The front motor blocks of our spraying drone have nothing beneath them, and they are the first thing to be knocked when an arm is folded or the aircraft is set down askew. I want a light guard under each.

It fits against the block's flat underside, which is 90 mm along the arm and 67 to 72 across, between rounded edges. Two holes in it serve only the rear arms: a 17 mm one, 29 mm from the centre toward the aircraft, has a flush plug here, and a 10 mm one in the centre is open, so the guard should cover it. There are two M5 threads, 26 mm either side of the centre, on a line across the arm; the screws are 12 mm long and need 8 mm of thread. The guard should keep obstacles at least 70 mm below the block and may reach down 100.

Allow for a 300 N knock from below. The rotor blows down past it, so keep it open. It sees sun, crop chemicals and cold mornings. Make that 4,000 a year.

An open loop keeps obstacles away and lets the rotor's wash through, where a solid bumper would add weight and drag.

The loop stands along the arm, 14 mm thick, and narrows from 76 mm at the block to 40 mm at the bottom, 82 mm down. Sloping legs take a knock mostly along their length, and a rung halfway ties them. The bottom bar spans 35 mm and is 3.2 mm thick: The legs are no thicker, so the moments at its ends are only about 60% of a built-in bar's. Measured between the legs' middles it is 37.5 mm long, and 300 N in its middle gives 300 × 37.5 × (1/4 − 0.6/8) / 23.9 = 82 MPa. PA6-GF30 breaks at about 110 MPa when moist, so it bears that with a third to spare, and it is tough enough for knocks.

A bar across the top, 64 mm long and about 4 mm thick, takes the two screws and leaves them 8 mm of thread. It also covers the open 10 mm hole. Everything drafts from the loop's middle plane, for a simple two-part mould. The upper window starts 4.2 mm below the block. At 4 mm, the top bar's underside would hang 0.14 mm lower beside the loop than within it, and trap the steel that forms the window. The screw holes run across that draw and are drilled afterwards.

The part in CadQuery (millimetres):

```python
"""Guard loop. x runs along the arm and z up; the origin lies on the arm's axis, 54 mm above the block's underside."""

import cadquery as cq

SIDES = (-1, 1)

BLOCK_BOTTOM = -54
FOOT_SCREWS = [(0, side * 26) for side in SIDES]  # under the block
LOOP_DROP, LOOP_BAR, LOOP_WALL = 82, 4, 3.2
cast = False

top, rung, bottom = BLOCK_BOTTOM, BLOCK_BOTTOM - 42, BLOCK_BOTTOM - LOOP_DROP


def window(high, low, radius):
    half = [38 - 18 * (top - z) / LOOP_DROP - LOOP_WALL * (high < top) for z in (high, low)]
    points = [(-half[0], high), (-half[1], low), (half[1], low), (half[0], high)]
    return cq.Sketch().polygon([*points, points[0]]).vertices().fillet(radius)


loop = (
    cq.Workplane("XZ")
    .placeSketch(window(top, bottom, 7))
    .extrude(7, taper=0.6)
    .mirror("XZ", union=True)
)

ears = (
    cq.Workplane("XZ", origin=(0, 0, top - LOOP_BAR / 2 - 0.1))
    .placeSketch(cq.Sketch().rect(18, LOOP_BAR + 0.2).vertices().fillet(0.8))
    .extrude(32, taper=0.5)
    .mirror("XZ", union=True)
)

# starts below the ears, so that they don't trap its steel
openings = (
    cq.Workplane("XZ", origin=(0, 7, 0))
    .placeSketch(
        window(top - LOOP_BAR - 0.2, rung + LOOP_WALL / 2, 3),
        window(rung - LOOP_WALL / 2, bottom + LOOP_WALL, 4),
    )
    .extrude(7, taper=0.6)
    .mirror("XZ", union=True)
)

loop = loop.union(ears).cut(openings)

if not cast:
    holes = (
        cq.Workplane("XY", origin=(0, 0, BLOCK_BOTTOM))
        .pushPoints(FOOT_SCREWS)
        .circle(5.3 / 2)
        .extrude(-(LOOP_BAR + 1))
    )
    loop = loop.cut(holes)

result = loop
```
